- The outer half of a telescopic strut that holds up an instrument boom on a rover.
- Datum: its lower end.
- A plug with a spigot 25.2 mm across and 25 mm long is bonded into the lower end.
- A guide sleeve, 25.2 mm across and 50 mm long, goes into the upper end. The shoulders of plug and guide are 420 mm apart.
- A 19.05 mm rod slides in the guide and reaches 110 mm down. An M5 bolt through everything, at 400 mm, sets the length.
- Load: 0.6 kN of push if the boom is driven onto the ground; a lighter pull from the boom's own weight. The strut is about 850 mm long between its pins.
- Light weight matters. Outdoors.
- Six a year.

The strut may be pushed as well as pulled, so it needs a tube and not a cable. Stock 6061-T6 tube, 28.575 mm outside with a 1.6 mm wall, has a 25.375 mm bore. That leaves about 0.16 mm for the plug's adhesive and the same play for the guide.

Its second moment is about 12,400 mm⁴. A strut of that section 850 mm long would buckle at about 11.6 kN, so the tube isn't the limit. The bolt hole is the weakest place: 0.6 kN on two walls, 5 × 1.6 mm each, is 38 MPa, which 6061-T6 bears easily.

The piece is sawn to 420 mm and drilled in two places. The bolt hole is 5.5 mm, through both walls, 20 mm from the upper end. There it meets the guide's cross hole and has enough metal beyond it.

The other hole is a drain. Without it, rain that creeps in past the rod and the guide stays on top of the bonded plug, and can split the tube when it freezes. It is 4 mm, through one wall, 28 mm from the lower end and a quarter turn from the bolt hole. Its edge lies 1 mm above the plug's spigot; the strut leans, so fit the tube with this hole underneath, and keep it free of adhesive.

The part in CadQuery (millimetres):

```python
"""Strut tube."""

import cadquery as cq

CLEAR = {3: 3.4, 4: 4.5, 5: 5.5, 6: 6.6, 8: 9, 10: 11, 12: 13}
STAY_D = 28.575
STAY_WALL = 1.6
STRUT_TUBE_L = 420
PLUG_SPIGOT = 25
DRAIN_D = 4

tube = (
    cq.Workplane("XY")
    .circle(STAY_D / 2)
    .circle(STAY_D / 2 - STAY_WALL)
    .extrude(STRUT_TUBE_L)
)

cross_hole = (
    cq.Workplane("XZ")
    .center(0, STRUT_TUBE_L - 20)
    .circle(CLEAR[5] / 2)
    .extrude(STAY_D, both=True)
)

# drain, through the lower wall only
drain = (
    cq.Workplane("YZ")
    .center(0, PLUG_SPIGOT + 1 + DRAIN_D / 2)
    .circle(DRAIN_D / 2)
    .extrude(STAY_D)
)

result = tube.cut(cross_hole).cut(drain)
```
